- Job: a stiff shell for the rubber stator of a small adhesive pump, removable with the rubber when that wears.
- Housing: 12 mm bore between two stops 27 apart. Heights are from the lower stop. The housing splits at 9, and its bore is wider from 7.8 to 16.2, so seals cannot work there. The upper stop has a 9 mm opening.
- Stator: a helical cavity up to 5.62 mm across runs the full length, and the rubber round it needs at least 0.9 mm.
- An M3 set screw from the side, at 12, keeps it from turning against 0.35 N m, with peaks of 0.6.
- Pressure: 40 bar at the lower end, feed pressure at the upper. Nothing may leak past the outside.
- Seals available: O-rings 9.5 x 1.5.
- Quantity: 400 a year.

Adhesive wets both ends, and rubber must bond to the bore, so I turn the sleeve from 316 stainless.

It is 26.9 mm long, 0.1 less than the space, so the housing closes before the sleeve is squeezed. Pressure then holds it against the upper stop. The outside is 11.96 mm, a sliding fit.

The 7.5 mm bore leaves 0.94 mm of rubber at the cavity's widest point. Each O-ring groove is 2.1 wide and 1.18 deep, which makes 1.2 from the housing's bore, behind a 1.5 mm land at the end. That puts both seals in the true parts of the housing's bore and leaves 1.05 mm of steel under each groove.

The set screw bears on a flat 4 mm long, 5.6 mm from the axis. A flat stops rotation positively, where a screw on a round surface would rely on friction.

The part in build123d (millimetres):

```python
"""Stator sleeve. Its ends take the pump's thrust; an O-ring near each seals it.

z = 0 is the sleeve's lower end, 0.1 above the housing's lower stop when pressure holds it up.
W_ sizes are places along the pump's axis, where the lower stop is at 36.
"""

from build123d import *

BREAK = 0.3
PILOT_PLAY = 0.04
SLIDE_PLAY = 0.1
GLAND_DEPTH = 1.2
GROOVE_W = 2.1
STATOR_LEAD = 9
STAGES = 3
HELIX_L = STATOR_LEAD * STAGES
W_STATOR = 36
SLEEVE_D = 12
SLEEVE_BORE = 7.5
SLEEVE_LAND = 1.5
SLEEVE_L, W_SLEEVE = HELIX_L - SLIDE_PLAY, W_STATOR + SLIDE_PLAY  # the outlet pressure holds it against the pump housing's shoulder
SLEEVE_GROOVES = [SLEEVE_LAND + GROOVE_W / 2, SLEEVE_L - SLEEVE_LAND - GROOVE_W / 2]
W_KEY, SLEEVE_FLAT, SLEEVE_FLAT_L = 48, 5.6, 4


def outline(plane, *corners):
    """A closed sketch through the corners (x, y), or (x, y, radius) where one is rounded."""
    with BuildSketch() as sketch:
        Polygon(*(corner[:2] for corner in corners), align=None)
        for x, y, radius in (corner for corner in corners if len(corner) == 3):
            fillet(sketch.vertices().sort_by_distance((x, y, 0))[0], radius)
    return plane * sketch.sketch


def half_section(*corners):
    """The sketch of a turned piece through the corners (diameter, z), or (diameter, z, chamfer)."""
    spots, points = [Vector(corner[0] / 2, corner[1]) for corner in corners], []
    for k, (corner, spot) in enumerate(zip(corners, spots)):
        neighbours = (spots[k - 1], spots[(k + 1) % len(spots)])
        points += [spot + (other - spot).normalized() * corner[2] for other in neighbours] if len(corner) == 3 else [spot]
    return outline(Plane.XZ, *((p.X, p.Y) for p in points))


outside = SLEEVE_D - PILOT_PLAY
with BuildPart() as sleeve:
    revolve(half_section((SLEEVE_BORE, 0), (outside, 0, BREAK), (outside, SLEEVE_L, BREAK), (SLEEVE_BORE, SLEEVE_L)), Axis.Z)
    with BuildSketch(Plane.XZ), Locations(*((SLEEVE_D / 2, z) for z in SLEEVE_GROOVES)):
        Rectangle(2 * GLAND_DEPTH, GROOVE_W)
    revolve(axis=Axis.Z, mode=Mode.SUBTRACT)
    with Locations((0, -SLEEVE_FLAT, W_KEY - W_SLEEVE)):  # flat for the set screw
        Box(SLEEVE_D, 1, SLEEVE_FLAT_L, align=(Align.CENTER, Align.MAX, Align.CENTER), mode=Mode.SUBTRACT)

result = sleeve.part
```
